A survey drone's electronics lie under a flat, removable hatch cover. This piece keeps rain and dust out of the joint between cover and body.

- The body's top is a flat hexagon, 238 mm across flats. Its opening is a hexagon 204 mm across flats with 14 mm corner radii.
- The cover is a hexagon 236 mm across flats with 20 mm corner radii, of 2 mm ASA.
- Six M3 screws hold the cover, one at the middle of each side, 110 mm from the centre.
- A 9 mm washer round each screw stands 0.8 mm above the body and sets the gap.
- The piece must not show outside the cover or hang into the opening.
- It works outdoors from −10 to 40 °C, and the cover is opened for service.
- 150 are needed a year.

The washers fix the gap at 0.8 mm, so the seal has to be soft and thicker than that. I use 1.2 mm closed-cell foam, squeezed by a third at the screws. A hard rubber ring would bow the cover between its six screws, and foam asks less force, but still too much for a cover of 2 mm ASA. Soft foam squeezed by a third pushes back with about 30 kPa, which is 0.45 N on each mm of a 15 mm band. Over the 110 mm between two screws, a 30 mm strip of 2 mm ASA (2,000 MPa, ends fixed) would bow by 0.45 × 110⁴ / (384 × 2,000 × 20) = 4.3 mm under that load.

The foam has only 0.4 mm of squeeze to give, so such a cover lifts until its corners barely press on the foam, and rain can get in there. I therefore ask the cover's designer for 3 mm aluminium, with the same outline and holes. That is about 118 times as stiff and bows by 0.04 mm on the same sum, which leaves the foam 0.36 mm of squeeze at the corners, for about 290 g more.

The ring follows both hexagons and stays 0.5 mm inside the cover's edge and 0.5 mm back from the opening. That leaves a band 15 mm wide.

At each screw a 9.2 mm hole clears the washer, so no foam is trapped under it and the gap stays true. The hole sits midway in the band, with 2.9 mm of foam on either side, so the seal runs unbroken past the screw. It does not close the screw's own hole, where water can creep under the head and down into the body. I therefore also ask the cover's designer for a rubber-faced sealing washer, 1 mm thick, under each head, and for M3 × 10 screws in place of M3 × 8, since that washer and the thicker cover take up 1 mm each.

It is laser-cut from sheet. The outline is flat and 150 a year need no cutting die.

The part in FreeCAD (millimetres):

```python
"""Gasket."""

import math
import FreeCAD as App
import Part
from FreeCAD import Vector

ARM_COUNT = 6
ARM_STEP = 360 / ARM_COUNT
HATCH_APOTHEM, HATCH_CORNER = 102, 14
COVER_APOTHEM = 118
COVER_CORNER = 20
GASKET_T = 1.2
GASKET_INSET = 0.5
GASKET_WASHER = 9
POST_R = 110  # the cover's screws, and the posts under them


def polar(r, angle):
    return Vector(r * math.cos(math.radians(angle)), r * math.sin(math.radians(angle)), 0)


POSTS = [polar(POST_R, ARM_STEP * (k + 0.5)) for k in range(ARM_COUNT)]


def hexagon(apothem, corner):
    half = ARM_STEP / 2
    centre_r = (apothem - corner) / math.cos(math.radians(half))
    arcs = []
    for k in range(ARM_COUNT):
        angle = ARM_STEP * k
        centre = polar(centre_r, angle)
        arcs.append([centre + polar(corner, angle + a) for a in (-half, 0, half)])
    edges = []
    for k, (start, middle, end) in enumerate(arcs):
        edges.append(Part.Arc(start, middle, end).toShape())
        edges.append(Part.LineSegment(end, arcs[(k + 1) % ARM_COUNT][0]).toShape())
    return Part.Face(Part.Wire(edges))


gasket = hexagon(COVER_APOTHEM - GASKET_INSET, COVER_CORNER).extrude(Vector(0, 0, GASKET_T))
gasket = gasket.cut(hexagon(HATCH_APOTHEM + GASKET_INSET, HATCH_CORNER).extrude(Vector(0, 0, GASKET_T)))
for post in POSTS:
    gasket = gasket.cut(Part.makeCylinder(GASKET_WASHER / 2 + 0.1, GASKET_T, post))

result = gasket
Part.show(result)
```
